This is the lower deck of a six-rotor camera drone. It also shares out the battery current, 15 A to each arm and 90 A in all. The datum is its centre, with y toward the tail.

- Arms, every 60° from +x: M2.5 screws 105.5 mm out along the arm's axis and 10.75 mm to each side; 1.8 mm pegs at 102.8 and 8.5; supply wires at 94 and 6. Thrust pulls each arm outward with 55 N.
- Rail hangers below: M2.5 screws 8 mm each side of x = ±30, at y = ±34.
- Power module: M2.5 screws at (±9, 57.9), heavy wires at (±28, 52).
- Flight controller: 36 mm square, central. A signal lead comes up at y = -37.
- Battery straps, 16 × 1.2 mm, at (±44.4, ±29).
- Landing-gear stops, 16 mm wide, at y = ±77.9. They should meet a straight edge after 1 mm.

We need 5,000 a year.

The plate has to be both structure and wiring, so I make it as a circuit board: 2 mm FR4, drilled and routed, with a heavy copper plane on each face. That saves a separate harness. The steel screws run through both planes, plus and minus, so with copper right up to the holes a single screw could short the battery. I therefore have the copper etched away on both faces in a 7 mm circle round each of the 22 screw holes, which leaves 1.25 mm round the 4.5 mm heads, and for 1 mm round each wire hole on the face of the other pole. The program doesn't draw the copper, but a comment there gives these clearances for the artwork.

Six lobes reach out to the arms. At the post screws a lobe is 31 mm wide, less two 2.7 mm holes, so 55 N gives about 1 MPa. Peg holes are 2.0 mm for the 1.8 mm pegs, and these set the arm in place before the screws clamp it. Between lobes the edge runs straight at 76.9 mm from the centre, 1 mm short of the stops.

Wire holes are 2 mm at the arms and 4 mm at the supply. Two rings of curved slots, 5 mm wide, lighten the plate, and the inner one passes the signal lead at y = -37. I leave them out at the tail, where the supply current enters. The strap slots, 20 × 2.5 mm, sit between the rings with about 4 mm of web.

CAD program (CadQuery, mm):

```python
"""Bottom plate."""

import math
import cadquery as cq

BEARINGS = (240, 180, 120, 60, 0, 300)  # rotors 1 to 6, from +x
PLATE_T = 2
M25_CLEAR = 2.7
POST_SCREW = (105.5, 10.75)
PEG = (102.8, 8.5)
PEG_HOLE = 2
LOBE_R, LOBE_HALF = 110, 15
LOBE_FOOT, LOBE_BLEND = (77.5, 19.5), 16
PLATE_EDGE = LOBE_FOOT[0] * math.cos(math.radians(30)) + LOBE_FOOT[1] / 2  # from the centre, between two lobes
CURVED_SLOTS = ((66, 5, 22), (37, 5, 30))  # radius, width, angle spanned; the slots for the straps lie between the two rings
SLOT_BEARINGS = (30, 150, 210, 270, 330)  # none at the tail, where the supply comes in
ESC_PAD, ESC_PAD_HOLE = (94, 6), 2
INLET_PADS, INLET_HOLE = ((28, 52), (-28, 52)), 4  # plus, minus
RAIL_X = 30
HANGER_Y = 34
HANGER_SCREW = 8
BATTERY, BATTERY_X = (43, 136, 17), 66.5  # each half of the saddle pack; they lie outside the rails, which stay free for the gimbal
STRAP_Y, STRAP_W, STRAP_T = 29, 16, 1.2
MODULE = (26, 30, 12)
MODULE_SCREW = (9, -4)
MODULE_Y = PLATE_EDGE - MODULE[1] / 2  # its socket faces out over the tail edge


def both_sides(x, y):
    return [(x, y), (x, -y)]


def on_lobes(*points):
    turns = [(math.cos(math.radians(bearing)), math.sin(math.radians(bearing))) for bearing in BEARINGS]
    return [(x * c - y * s, x * s + y * c) for c, s in turns for x, y in points]


def hanger_screws():
    return [(sx * RAIL_X + step, sy * HANGER_Y) for sx in (1, -1) for sy in (1, -1) for step in (HANGER_SCREW, -HANGER_SCREW)]


def module_screws():
    return [(sx * MODULE_SCREW[0], MODULE_Y + MODULE_SCREW[1]) for sx in (1, -1)]


def plate_blank():
    lobe = both_sides(*LOBE_FOOT)[0], *both_sides(LOBE_R, LOBE_HALF), both_sides(*LOBE_FOOT)[1]
    return (
        cq.Workplane("XY")
        .polyline(on_lobes(*lobe))
        .close()
        .extrude(PLATE_T)
        .edges("|Z")
        .filter(lambda e: math.hypot(e.Center().x, e.Center().y) < LOBE_R)
        .fillet(LOBE_BLEND)
        .edges("|Z")
        .filter(lambda e: math.hypot(e.Center().x, e.Center().y) > LOBE_R)
        .fillet(2)
    )


def curved_slot(radius, width, span):
    c, s = math.cos(math.radians(span / 2)), math.sin(math.radians(span / 2))
    inner, outer = radius - width / 2, radius + width / 2
    tip_x, tip_y = radius * c - width / 2 * s, radius * s + width / 2 * c
    return (
        cq.Workplane("XY")
        .moveTo(inner * c, -inner * s)
        .threePointArc((inner, 0), (inner * c, inner * s))
        .threePointArc((tip_x, tip_y), (outer * c, outer * s))
        .threePointArc((outer, 0), (outer * c, -outer * s))
        .threePointArc((tip_x, -tip_y), (inner * c, -inner * s))
        .close()
        .extrude(PLATE_T)
    )


BOTTOM_SCREWS = on_lobes(*both_sides(*POST_SCREW))

plate = plate_blank()
for radius, width, span in CURVED_SLOTS:
    slot = curved_slot(radius, width, span)
    for bearing in SLOT_BEARINGS:
        plate = plate.cut(slot.rotate((0, 0, 0), (0, 0, 1), bearing))

# The copper isn't drawn. It is etched away on both faces in a 7 mm circle round each screw hole,
# and for 1 mm round each wire hole on the face of the other pole.
plate = (
    plate.faces(">Z")
    .workplane(origin=(0, 0, PLATE_T))
    .rarray(2 * BATTERY_X - BATTERY[0] - STRAP_T, 2 * STRAP_Y, 2, 2)
    .slot2D(STRAP_W + 4, 2.5, 90)
    .cutThruAll()
    .pushPoints(on_lobes(*both_sides(*PEG)))
    .hole(PEG_HOLE)
    .pushPoints([*BOTTOM_SCREWS, *hanger_screws(), *module_screws()])
    .hole(M25_CLEAR)
    .pushPoints(on_lobes(*both_sides(*ESC_PAD)))
    .hole(ESC_PAD_HOLE)
    .pushPoints(INLET_PADS)
    .hole(INLET_HOLE)
)

result = plate
```
